A 2.2 mm plastic hull skin has to accept M4 screws for a removable battery cover and for a mast, and the skin alone can't hold a thread. Taking the skin's outer face as z = 0, there is a 10.3 mm hole through it, open space below, and a 10 mm stop on the cover that presses down on the hole's middle. The screws reach up to 8 mm below the outer face. A crew may lift the whole 41.8 kg craft by its cover, which pulls about 100 N at each of four screws. Rain must not get in past the thread. Six go on each craft, 300 a year.

The pull is upward, so the load should bear on the skin from beneath and not hang on adhesive alone. I give the boss a 14 mm flange under the skin. Outside the 10.3 mm hole it has about 71 mm² of bearing, so 100 N presses with 1.4 MPa.

The stem is 10 mm across and ends flush with the skin's outer face. The cover's stop therefore lands on the boss, and tightening the screw squeezes the boss and not the thin skin. A cone under the flange carries the load into the stem.

A bore 10 mm deep takes a heat-set M4 insert 8 mm long. It is 5.6 mm across, as the usual insert of this size wants. In a 5 mm hole, 0.6 mm too tight, the insert would push molten plastic up onto the face where the stop lands. The bore leaves a 2.2 mm wall round it. The boss is 12 mm long, so a 2 mm floor stays shut below the thread and keeps water out. Sintered PA12 takes such an insert and needs no tooling for 300 a year.

CAD program (CadQuery, mm):

```python
"""Shell boss. Its flange bears under the shell; z = 0 is the shell's outside."""

import cadquery as cq

SHELL = 2.2
BOSS_D, BOSS_H, BOSS_FLANGE = 10, 12, (14, 2.5)  # bonded into the upper shell, for inserts

r, (flange, t) = BOSS_D / 2, BOSS_FLANGE
boss = (
    cq.Workplane("XZ")
    .polyline([(0, 0), (r, 0), (r, -SHELL - 0.1), (flange / 2, -SHELL - 0.1), (flange / 2, -SHELL - t), (r, -SHELL - 2 * t),
               (r, -BOSS_H), (0, -BOSS_H)])
    .close()
    .revolve(360, (0, 0, 0), (0, 1, 0))
    .faces(">Z")
    .workplane(origin=(0, 0, 0))
    .hole(5.6, 10)  # for a heat-set M4 insert, 8 long
)

result = boss
```
